Design the housing of a 4.5 kW servo motor, three to a palletizing robot and 4,500 a year. From its front face, a stator 150 mm across lies at 15 to 81 mm, with windings 9 mm longer in front and 8 mm behind; a 62 x 16 mm ball bearing and a 1 mm wave spring at 92 to 109; and a brake 148 mm across, with three M6 screws on a 132 mm circle and a 5 mm dowel, at 112 to 166. A cover with a 156 mm spigot closes it at 194. The front shield, which carries the other bearing, has a spigot 150.06 mm across and 4 mm long. Front shield and cover each have four M6 screws on a 170 mm circle. Cable glands M20 and M25 sit 34 mm apart on one side, at 174; the stator's leads and an earth core end near the brake. Four M12 heads, 18 mm across on a 215 mm circle, are tightened from behind, past the housing's corners. Peak torque is 60 N m, with heat and splashes.

At 4,500 a year a permanent mould pays, so this is a gravity die casting in A356, bored from both ends. The outside tapers by 1.1° a side to leave the mould.

It is an eight-sided body, 178 mm across at the front. The corners hold the M6 threads, and one flat takes both glands. A shallow groove along each corner gives the key its way to the M12 heads.

The stator is bonded in a bore with 0.1 mm of play, against a 2 mm shoulder, because hot aluminium would grow away from a press fit. The mouth of this bore centres the front shield, with 0.04 mm of play. A 20 mm wall carries the rear bearing, with 1 mm behind it for the spring. The wall's back has a 148 mm pilot, 4 mm deep, which centres the brake, and a hole for its dowel. A 12 mm duct takes the leads through the wall, and a pocket beside it holds the earth screw.

The part in CadQuery (millimetres):

```python
"""Main motor housing. Its front face lies on z = 18, behind the front shield, and its back looks along +z."""

import math
import cadquery as cq

LEAD_IN = 0.8  # chamfer at every seat and spigot
BOND = 0.1
BEARING_FLOAT = 1
SEAT = 0.025

SHIELD = 18
STACK_FROM = 33
GLANDS, GLAND_PITCH, GLAND_BACK, DUCT_ANGLE, FLUTE_D = {"Signal": 20, "Power": 25}, 34, 20, -90, 28
EARTH_POCKET, EARTH_POCKET_ANGLE = (33, 14, 9), 37  # beside the duct, under the brake: length, width, depth
BRAKE_PILOT, BRAKE_DOWEL, BRAKE_DOWEL_ANGLE = 4, (5, 14), 150  # the housing centres the brake, which centres the resolver; the dowel, a diamond pin, takes the braking torque
DRAFT = 1.1
SIDES = (-1, 1)

ACROSS, CORNER = 178, 40
STATOR_D, STACK = 150, 66
BEARING_D, BEARING_WIDTH = 62, 16
BRAKE_D, BRAKE_LENGTH, BRAKE_CIRCLE, BRAKE_SCREW = 148, 54, 132, 6
TIE_CIRCLE, TIE, TIE_PITCH = 170, 6, 1
FLUTE = 2.5  # depth of the groove along each corner

# Ends of the stack, the winding room, the bearing wall, the brake and the housing.
stack = STACK_FROM + STACK
winding = stack + 11
wall = winding + BEARING_WIDTH + 4
end = wall + BRAKE_LENGTH + 28
motor_room = BRAKE_D + 8


def polar(radius, angle):
    return radius * math.cos(math.radians(angle)), radius * math.sin(math.radians(angle))


def lean(z):
    """The housing and its cover narrow by 1.1 degrees a side from the flange."""
    return (z - SHIELD) * math.tan(math.radians(DRAFT))


def fluted_plan(z):
    """The grooves give the key its way to the flange screws."""
    half, corner = ACROSS / 2 - lean(z), CORNER - 0.58 * lean(z)
    a = half - corner
    points = [(half, a), (a, half), (-a, half), (-half, a), (-half, -a), (-a, -half), (a, -half), (half, -a), (half, a)]
    flat = (half + a) / math.sqrt(2)
    return (
        cq.Sketch()
        .polygon(points)
        .vertices()
        .fillet(10)
        .reset()
        .parray(flat - FLUTE + FLUTE_D / 2, 45, 360, 4)
        .circle(FLUTE_D / 2, mode="s")
        .reset()
        .moved(cq.Location(cq.Vector(0, 0, z)))
    )


def drilled(z, points, d, depth):
    """Straight holes that go down from height z."""
    return cq.Workplane("XY", origin=(0, 0, z)).pushPoints(points).circle(d / 2).extrude(-depth)


housing = cq.Workplane("XY").placeSketch(fluted_plan(SHIELD), fluted_plan(end)).loft()

# Radius and height of each corner of the bore, to be revolved about z
stator_r, winding_r = (STATOR_D + BOND) / 2, (STATOR_D - 4) / 2
bearing_r, shoulder_r = BEARING_D / 2, (BEARING_D - 8) / 2
brake_r, room_r = BRAKE_D / 2, motor_room / 2
bearing_end = wall - 4 + BEARING_FLOAT
bore = (
    cq.Workplane("XZ")
    .polyline([
        (0, SHIELD),
        (stator_r + LEAD_IN, SHIELD), (stator_r, SHIELD + LEAD_IN), (stator_r, stack),
        (winding_r + LEAD_IN, stack), (winding_r, stack + LEAD_IN), (winding_r, winding),
        (bearing_r + LEAD_IN, winding), (bearing_r, winding + LEAD_IN), (bearing_r, bearing_end),
        (shoulder_r + LEAD_IN, bearing_end), (shoulder_r, bearing_end + LEAD_IN),
        (shoulder_r, wall - LEAD_IN), (shoulder_r + LEAD_IN, wall),
        (brake_r, wall), (brake_r, wall + BRAKE_PILOT - LEAD_IN), (brake_r + LEAD_IN, wall + BRAKE_PILOT),
        (room_r, wall + BRAKE_PILOT), (room_r, end - LEAD_IN), (room_r + LEAD_IN, end),
        (0, end),
    ])
    .close()
    .revolve(360, (0, 0, 0), (0, 1, 0))
)
housing = housing.cut(bore)

# Earth pocket
length, width, depth = EARTH_POCKET
duct = polar(STATOR_D / 2 - 11, DUCT_ANGLE)
dx, dy = polar(length, EARTH_POCKET_ANGLE)
earth = (duct[0] + dx, duct[1] + dy)
housing = housing.cut(
    cq.Workplane("XY", origin=(duct[0] + dx / 2, duct[1] + dy / 2, wall - depth))
    .slot2D(length + width, width, EARTH_POCKET_ANGLE)
    .extrude(depth + BRAKE_PILOT + 4)
)

# Shield and cover screws
tie_depth, tie_drill = 16, TIE - TIE_PITCH
tie_drilled = tie_depth + 3 * TIE_PITCH
tie_hole = (
    cq.Workplane("XZ")
    .polyline([
        (0, 0), (TIE / 2, 0), (TIE / 2, -tie_depth), (tie_drill / 2, -tie_depth), (tie_drill / 2, -tie_drilled),
        (0, -tie_drilled - tie_drill / 2 * math.tan(math.radians(20))),
    ])
    .close()
    .revolve(360, (0, 0, 0), (0, 1, 0))
    .val()
)
for z, hole in ((SHIELD, tie_hole.mirror("XY")), (end, tie_hole)):
    for k in range(4):
        x, y = polar(TIE_CIRCLE / 2, 45 + 90 * k)
        housing = housing.cut(cq.Workplane(obj=hole.translate(cq.Vector(x, y, z))))

# Brake screws
brake_screws = [polar(BRAKE_CIRCLE / 2, 90 + 120 * k) for k in range(3)]
housing = housing.cut(drilled(wall, brake_screws, BRAKE_SCREW, wall - winding))

# Brake dowel
brake_dowel = polar(BRAKE_CIRCLE / 2, BRAKE_DOWEL_ANGLE)
housing = housing.cut(drilled(wall, [brake_dowel], BRAKE_DOWEL[0] - SEAT, BRAKE_DOWEL[1] / 2))

# Duct for the winding's leads
housing = housing.cut(drilled(wall, [duct], 12, wall - winding))

# Earth screw
housing = housing.cut(drilled(wall - depth, [earth], 5, wall - winding - depth))

# Cable glands, square to the drafted side
gland_z = end - GLAND_BACK
normal = (0, -math.cos(math.radians(DRAFT)), math.sin(math.radians(DRAFT)))
for side, thread in zip(SIDES, GLANDS.values()):
    place = cq.Plane((side * GLAND_PITCH / 2, lean(gland_z) - ACROSS / 2, gland_z), (1, 0, 0), normal)
    housing = housing.cut(cq.Workplane(place).circle(thread / 2).extrude(21, both=True))

result = housing
```
